Worn motor brushes are changed from outside, by removing this cap. When fitted, it holds the brush's contact plate against a live guide and covers it.

- Holder: thread M12 x 1, 6 mm long from its mouth; below that a plain bore Ø11.
- Contact plate: Ø10.6 x 0.6. Its outer face lies 6.9 mm inside the mouth, and the cap must clamp it there.
- 24 V on the plate; nothing live may be touched.
- Removed with a screwdriver or by hand, a few times in its life.
- The moulds available can't unscrew a thread.
- 1,600 pieces a year.

Clamping the plate matters more than closing the mouth. The shank is therefore 7.2 mm long against a depth of 6.9, and 0.3 mm stays open under the head when the nose presses on the plate. The nose is Ø10.6, to pass the plain bore.

PA6 insulates and is tough enough for repeated tightening. The cap is moulded with its parting under the head, and the thread is cut afterwards, with a 1.5 mm relief below the head where the tool runs out.

A Ø8 core keeps the shank's wall to about 2 mm and the roof to 2.6 mm, so these cool without deep sink marks. The head's ring round the core is up to 4.4 mm thick; it cools last, and may sink or hold voids. Its underside touches nothing, so a sink there doesn't hinder the clamping. The head tapers from Ø16.5 to Ø15, with flutes for the fingers and a slot 6 x 1.2 mm for a screwdriver.

The part in build123d (millimetres):

```python
"""Brush cap. Its nose, which presses on the contact plate, lies on z = 0 and the head points to +z; when fitted, the holder's mouth is at z = 6.9."""

import math
from build123d import *

MOULD_DRAFT = 0.8
SLEEVE_R = (19.5, 38)
BRUSH_CAP_D, BRUSH_CAP_TOP_D, BRUSH_CAP_L, BRUSH_CAP_RIBS, BRUSH_CAP_SLOT = 16.5, 15, 5.5, 30, (6, 1.2, 1.2)
BRUSH_THREAD = 12
CAP_CORE_D, CAP_ROOF, CAP_NOSE, CAP_RELIEF = 8, 2.6, (10.6, 1), (10.6, 1.5)
BRUSH_L = 19.1
COMMUTATOR_D = 24
BASE = (Align.CENTER, Align.CENTER, Align.MIN)


def outline(points, plane=Plane.XZ):
    """A closed polygon; on the XZ plane, the half section (radius, z) of a turned piece."""
    area = sum(a[0] * b[1] - b[0] * a[1] for a, b in zip(points, [*points[1:], points[0]]))
    with BuildSketch(plane) as sketch:
        Polygon(*(points if area > 0 else points[::-1]), align=None)
    return sketch.sketch


def band(d0, d1, z, width):
    """The section of a groove or ring between two diameters."""
    return outline([(d0 / 2, z), (d1 / 2, z), (d1 / 2, z + width), (d0 / 2, z + width)])


def facing(at, way, x_dir=None):
    return (Plane(at, x_dir, way) if x_dir else Plane(at, z_dir=way)).location


BRUSH_SEAT_R = COMMUTATOR_D / 2 + BRUSH_L
CAP_SHANK_L = SLEEVE_R[1] + 0.3 - BRUSH_SEAT_R
CAP_L = CAP_SHANK_L + BRUSH_CAP_L
CAP_SHANK = [(CAP_NOSE[0] / 2, 0), (CAP_NOSE[0] / 2 + 0.1, CAP_NOSE[1]), (BRUSH_THREAD / 2, CAP_NOSE[1] + 0.6), (BRUSH_THREAD / 2, CAP_SHANK_L)]


def cap_moulding():
    rim, top, core, roof, shank = BRUSH_CAP_D / 2, BRUSH_CAP_TOP_D / 2, CAP_CORE_D / 2, CAP_L - CAP_ROOF, BRUSH_THREAD / 2
    flank = Vector(top - rim, 0, BRUSH_CAP_L)
    with BuildPart() as cap:
        with BuildSketch(Plane.XZ) as section:
            Polygon((0, roof), (core - 0.2, roof), (core, 0), *CAP_SHANK[:-1], (shank + CAP_SHANK_L * math.tan(math.radians(MOULD_DRAFT)), CAP_SHANK_L), (rim, CAP_SHANK_L), (top, CAP_L), (0, CAP_L), align=None)
            fillet([section.vertices().sort_by_distance(corner)[0] for corner in ((top, CAP_L, 0), (core, roof, 0))], 0.8)
        revolve(axis=Axis.Z)
        with PolarLocations(rim + 0.3, BRUSH_CAP_RIBS):  # the flutes between its grip ribs
            with Locations(facing(Vector(0, 0, CAP_SHANK_L) + 0.2 * flank, flank)):
                Cylinder(0.5, BRUSH_CAP_L, align=BASE, mode=Mode.SUBTRACT)
        with BuildSketch(Plane.XY.offset(CAP_L)):
            SlotOverall(*BRUSH_CAP_SLOT[:2])
        extrude(amount=-BRUSH_CAP_SLOT[2], taper=2, mode=Mode.SUBTRACT)
    return cap.part


with BuildPart() as cap:
    add(cap_moulding())
    revolve(band(BRUSH_THREAD, BRUSH_CAP_D, 0, CAP_SHANK_L), Axis.Z, mode=Mode.SUBTRACT)
    revolve(band(CAP_RELIEF[0], BRUSH_CAP_D, CAP_SHANK_L - CAP_RELIEF[1], CAP_RELIEF[1]), Axis.Z, mode=Mode.SUBTRACT)

result = cap.part
```
